- Keeps an encoder's body from turning while that body rides on the motor's shaft.
- The body must be free to follow the shaft: about 0.1 mm lengthwise as the motor warms, and a few hundredths sideways at every turn, up to 3,000 rpm.
- Datum: the housing's rear face and the shaft's axis.
- Housing: two M2.5 screws on a 70 mm circle, at 90° and 270°. Inside Ø63 the face is sunk by 4.5 mm; outside Ø76 a rim stands 6 mm proud of it, and the tabs must end within that.
- Encoder body: two M2.5 screws on a 42 mm circle, at 0° and 180°, in a foot of Ø52. Outside the foot the body stands back 2 mm.
- Torque: the drag of two small sealed bearings.
- 4,000 a year; warm, dry.

Any turning of the encoder's body is read as a position error, yet a rigid mount would fight the shaft. A flat spring ring separates the two.

The ring is 56 to 58 mm across, which places it in the free space between the 52 mm foot and the 63 mm edge of the recess. Two tabs run inward to the body and two outward to the housing, square to each other. Each quarter of the ring is then a slender arc that bends.

The strip is 0.5 mm thick and the ring 1 mm wide, so an arc is (1 / 0.5)² = 4 times softer lengthwise than in its own plane. Turning the body loads the arcs endwise, their stiff direction.

Moving the body sideways loads them endwise too, and that sets the ring's width. Held at both ends, four arcs 2 mm wide would resist with about 800 N/mm, so 0.03 mm sideways would put some 25 N on the encoder's bearings at every turn. At 1 mm wide they resist with about 110 N/mm, which makes it 3.3 N. The price is some stiffness against turning: each 10 N mm of bearing drag turns the body by about 14 seconds of arc.

301 spring strip stands the constant small flexing and does not rust. It is laser-cut flat, with no bends to hold true. Radii of 1.5 mm at the tabs' roots keep cracks from starting there.

The model, in CadQuery:

```python
"""Encoder coupling. A slender ring that gives along the shaft and a little sideways, but hardly round it: two tabs hold the base, and two, square to them, the housing."""

import math
import cadquery as cq

CLEARANCE = {2.5: 2.9, 3: 3.4, 4: 4.5, 5: 5.5, 6: 6.6, 10: 11}
COUPLING, COUPLING_THICK, COUPLING_TAB, COUPLING_CIRCLES = (56, 58), 0.5, 5.6, (42, 70)  # its ring, narrow so that it gives sideways too; its screws into the base and into the housing

bore, outside = COUPLING
middle = (bore + outside) / 4
coupling = cq.Workplane("XY").circle(outside / 2).circle(bore / 2).extrude(COUPLING_THICK)
for circle, first in zip(COUPLING_CIRCLES, (0, 90)):
    tip = circle / 2 + math.copysign(COUPLING_TAB / 2, circle / 2 - middle)
    for angle in (first, first + 180):
        tab = (
            cq.Workplane("XY")
            .transformed(rotate=(0, 0, angle))
            .moveTo(middle, -COUPLING_TAB / 2)
            .lineTo(circle / 2, -COUPLING_TAB / 2)
            .threePointArc((tip, 0), (circle / 2, COUPLING_TAB / 2))
            .lineTo(middle, COUPLING_TAB / 2)
            .close()
            .extrude(COUPLING_THICK)
        )
        coupling = coupling.union(tab)
    holes = (
        cq.Workplane("XY")
        .polarArray(circle / 2, first, 360, 2)
        .circle(CLEARANCE[2.5] / 2)
        .extrude(COUPLING_THICK)
    )
    coupling = coupling.cut(holes)


def at_tab_root(edge):
    c = edge.Center()
    return abs(min(abs(c.x), abs(c.y)) - COUPLING_TAB / 2) < 0.01 and abs(math.hypot(c.x, c.y) - middle) < 1.1


coupling = coupling.edges("|Z").filter(at_tab_root).fillet(1.5)

result = coupling
```
